A fixed collar joins a small tabletop robot's turning head to the flat top of its trunk. Measured from the neck axis on that top (x across, y backward, z up, in mm), the trunk has screw holes from below at (−9.3, −11.4), (9.3, −11.4) and (0, 14.7), whose 2.2 thread-forming screws stand 7.5 out of it; a servo case 12 wide stands 3.2 high as far as x = 16.5, its lug and screw head reach x = 21.5, and wires rise beyond x = −18. The head rests on the collar at z = 18 with a flat ring 25 across and turns 90° each way on a 17 spindle, whose 24 flange, upper face at z = 14.9, must be held captive against a 20 N push 78 above the ring; ten are needed a year, for dry rooms.

The push gives 20 N x 78 mm = 1.6 N m. The head tips over its ring's edge while the flange pulls up on the far side, 24.5 mm away, so the lip must take about 65 N.

The lip is 2.8 mm thick, which leaves 0.3 mm of play over the flange. Its bore is 17.4 mm for the spindle. The 24.6 mm bore below it lets the flange turn and puts the pull close to the wall.

The outside is a dome, 41.5 mm wide at the foot and 27.5 mm at the top. It reaches further toward +x to cover the servo's end, which lies in a slot 12.8 mm wide and 4.6 mm high. On the other side it stops at x = −17.5, clear of the wires.

Three 1.75 mm pilots, 8.2 mm deep, take thread-forming screws from below. The collar is filament-printed in PLA, lip down, so that the face the head turns on comes off the bed smooth. That face is greased.

The part in CadQuery (millimetres):

```python
"""Neck collar. A dome over the neck's servo. The head stands and turns on its greased lip, which takes pushes and pulls from every side. The trunk's top, z = 0 in the brief, lies at z = 158 here."""

import math
import cadquery as cq

PLAY = 0.2  # round the spindle, on the radius
LEAD_IN = 0.4
SMALL = 2.2  # thread-forming screws, ISO 7049
PILOT = {SMALL: 1.75}
MICRO_L = 22.5
MICRO_W = 12
MICRO_ABOVE = 5.7
MICRO_NEAR = 6
MICRO_LUGS = 32.5
MICRO_MID = MICRO_NEAR - MICRO_L / 2
CAP_TOP = 158
NECK_Z = 155.5
NECK_TOP = 176
NECK_ROWS = [
    (CAP_TOP, -17.5, 24, -17, 18.4, 2.2),
    (164, -17.5, 24, -17, 18, 2.2),
    (170, -16.5, 20.5, -16.3, 16.8, 2.1),
    (174, -15, 16.5, -15, 15, 2),
    (NECK_TOP, -13.5, 14, -13.5, 13.5, 2),
]
NECK_LIP = 2.8
SPINDLE_R = 8.5
HUB_R = 12
NECK_END_PLAY, HORN_FLOAT = 0.3, 1.4  # play round the flange, on the radius, and room over the servo's case
NECK_SCREWS = [(-9.3, -11.4), (9.3, -11.4), (0, 14.7)]


def bore(start, d, depth):
    """The cutter for a hole up from start, with a lead-in at its mouth."""
    r = d / 2
    return (
        cq.Workplane("XZ")
        .polyline([(0, 0), (r + LEAD_IN, 0), (r, LEAD_IN), (r, depth), (0, depth)])
        .close()
        .revolve(360, (0, 0), (0, 1))
        .translate(start)
    )


def quarter(n, count=11):
    """Points at even steps on a quarter of the unit superellipse: n = 2 is a circle, 8 nearly a square."""
    fine = [(abs(math.cos(t)) ** (2 / n), math.sin(t) ** (2 / n)) for t in (k * math.pi / 800 for k in range(401))]
    run = [0]
    for a, b in zip(fine, fine[1:]):
        run.append(run[-1] + math.dist(a, b))
    points = []
    for k in range(count):
        s = run[-1] * (k + 0.5) / count
        i = sum(r <= s for r in run) - 1
        t = (s - run[i]) / (run[i + 1] - run[i])
        points.append(tuple(a + (b - a) * t for a, b in zip(fine[i], fine[i + 1])))
    return points


def section(z, x0, x1, y0, y1, n):
    corner = quarter(round(n, 2))
    ring = [(sx * u, sy * v) for sx, sy in ((1, 1), (-1, 1), (-1, -1), (1, -1)) for u, v in corner[::sx * sy]]
    points = [
        cq.Vector((x0 + x1 + u * (x1 - x0)) / 2, v * (y1 if v > 0 else -y0), z)
        for u, v in ring[8:] + ring[:8]
    ]
    edge = cq.Edge.makeSpline(points, periodic=True, parameters=list(range(len(points) + 1)))
    return cq.Wire.assembleEdges([edge])


def even(rows, count):
    """Rows at even steps, on curves that pass through the given ones and never overshoot them."""
    steps = [math.hypot(b[0] - a[0], max(abs(v - u) for u, v in zip(a[1:5], b[1:5]))) for a, b in zip(rows, rows[1:])]
    rates = [[(v - u) / h for u, v in zip(a, b)] for a, b, h in zip(rows, rows[1:], steps)]
    slopes = [
        rates[0],
        *([2 * p * q / (p + q) if p * q > 0 else 0 for p, q in zip(a, b)] for a, b in zip(rates, rates[1:])),
        rates[-1],
    ]
    out = []
    for i in range(count):
        s, k = i * sum(steps) / (count - 1), 0
        while k < len(steps) - 1 and s > steps[k]:
            s, k = s - steps[k], k + 1
        t, h = s / steps[k], steps[k]
        out.append([
            (1 + 2 * t) * (1 - t) ** 2 * a + t * (1 - t) ** 2 * h * p + t * t * (3 - 2 * t) * b + t * t * (t - 1) * h * q
            for a, b, p, q in zip(rows[k], rows[k + 1], slopes[k], slopes[k + 1])
        ])
    return out


def body(rows, count):
    """A smooth solid along z through rows (z, x0, x1, y0, y1, n)."""
    return cq.Solid.makeLoft([section(*row) for row in even(rows, count)])


lip = NECK_TOP - NECK_LIP

# over the servo's far end
servo_room = cq.Workplane("XY", origin=(0, 0, CAP_TOP)).box(
    MICRO_LUGS / 2 - MICRO_MID + LEAD_IN,
    MICRO_W + 2 * LEAD_IN,
    NECK_Z + MICRO_ABOVE + HORN_FLOAT - CAP_TOP,
    centered=(False, True, False),
)

collar = (
    cq.Workplane(obj=body(NECK_ROWS, 10))
    .cut(bore((0, 0, CAP_TOP), 2 * (HUB_R + NECK_END_PLAY), lip - CAP_TOP))
    .cut(bore((0, 0, lip), 2 * (SPINDLE_R + PLAY), NECK_LIP))
    .cut(servo_room)
)
for x, y in NECK_SCREWS:
    collar = collar.cut(bore((x, y, CAP_TOP), PILOT[SMALL], 8.2))

result = collar
```
